- Lets cooling air into the electronics bay of a model aircraft, through the right side of its foam hatch.
- Flight speed is 40 to 70 km/h. Fingers and grass touch it.
- Datum: the vent's centre, x aft, y right, z out of the hatch skin.
- The hatch offers a flat seat of up to 36 x 22 mm, with an opening below. The vent rests on a foam ledge 2.5 mm wide round its edge, and is glued to it.
- The skin falls away toward the rear, so air must be caught from the front.
- It may stand no more than 4 mm above the seat's rim.
- 5,000 a year.

Air has to be scooped, because a plain hole in a skin that falls away aft would catch little. Four louvres open forward, with mouths 10.5, 10.5, 8.5 and 5 mm wide and 1.1 mm high above the plate. Together the mouths measure 34.5 x 1.1 = 38 mm², but they stand in line: the first hood, 12.7 mm wide and 2.2 mm high, hides the other three from the wind. Only 10.5 x 1.1 = 12 mm² meets it squarely; the rest get the slowed air behind a hood. Count on the 12 mm² until the bay's temperature has been measured in flight.

The piece is ABS, injection moulded. Each louvre is open to the underside, so the core forms its inside in a straight pull and no slide is needed. The plate is 1.2 mm thick and the hoods about 1.1, near enough to cool evenly.

The outline is 32 x 18 mm with its corners rounded to 1 mm, and the openings under the louvres stay at least 1.7 mm inside the edge, so that a rim is left to rest on the foam ledge. The hoods rise 2.2 mm above the plate and slope down to it behind.

The part in CadQuery (millimetres):

```python
"""Right vent."""

import cadquery as cq

VENT_T = 1.2
VENT_OUTLINE = [(-16, -7), (-14, -9), (-4, -9.5), (14, -1), (16, 1), (8, 8.5), (-14, 8), (-16, 6)]
LOUVRES = [(-11, -0.5, 10.5), (-5, -0.5, 10.5), (1, 1, 8.5), (7, 2, 5)]  # x and y of each mouth, and its width
LOUVRE_L, LOUVRE_H, LOUVRE_WALL, LOUVRE_SLIT = 4.4, 2.2, 1.1, 1.2


def hood(x, y, width, inset=0.0):
    """The outside of a louvre that opens forward, or with inset its inside."""
    sections = []
    for back, share, height in ((0, 1, LOUVRE_H), (LOUVRE_L - 1.2 * inset, 0.85, 0)):
        top = VENT_T / 2 + height - inset
        section = (
            cq.Sketch()
            .rect(share * width + 2 * (LOUVRE_WALL - inset), 3 * LOUVRE_H)
            .vertices()
            .fillet(1.8 - inset)
        )
        sections.append(section.moved(cq.Location(cq.Vector(y, top - 1.5 * LOUVRE_H, back))))
    return cq.Workplane("YZ", origin=(x, 0, 0)).placeSketch(*sections).loft()


vent = (
    cq.Workplane("XY", origin=(0, 0, -VENT_T / 2))
    .polyline(VENT_OUTLINE)
    .close()
    .extrude(VENT_T)
    .edges("|Z")
    .fillet(1)
)
for x, y, width in LOUVRES:
    vent = vent.cut(cq.Workplane("XY").box(LOUVRE_SLIT, width, 2 * VENT_T).translate((x - LOUVRE_SLIT / 2, y, 0)))

for louvre in LOUVRES:
    vent = vent.union(hood(*louvre))

# everything below the underside of the plate goes
vent = vent.cut(
    cq.Workplane("XY", origin=(0, 0, -VENT_T / 2 - 20)).box(60, 60, 20, centered=(True, True, False))
)

for louvre in LOUVRES:
    vent = vent.cut(hood(*louvre, LOUVRE_WALL))

result = vent
```
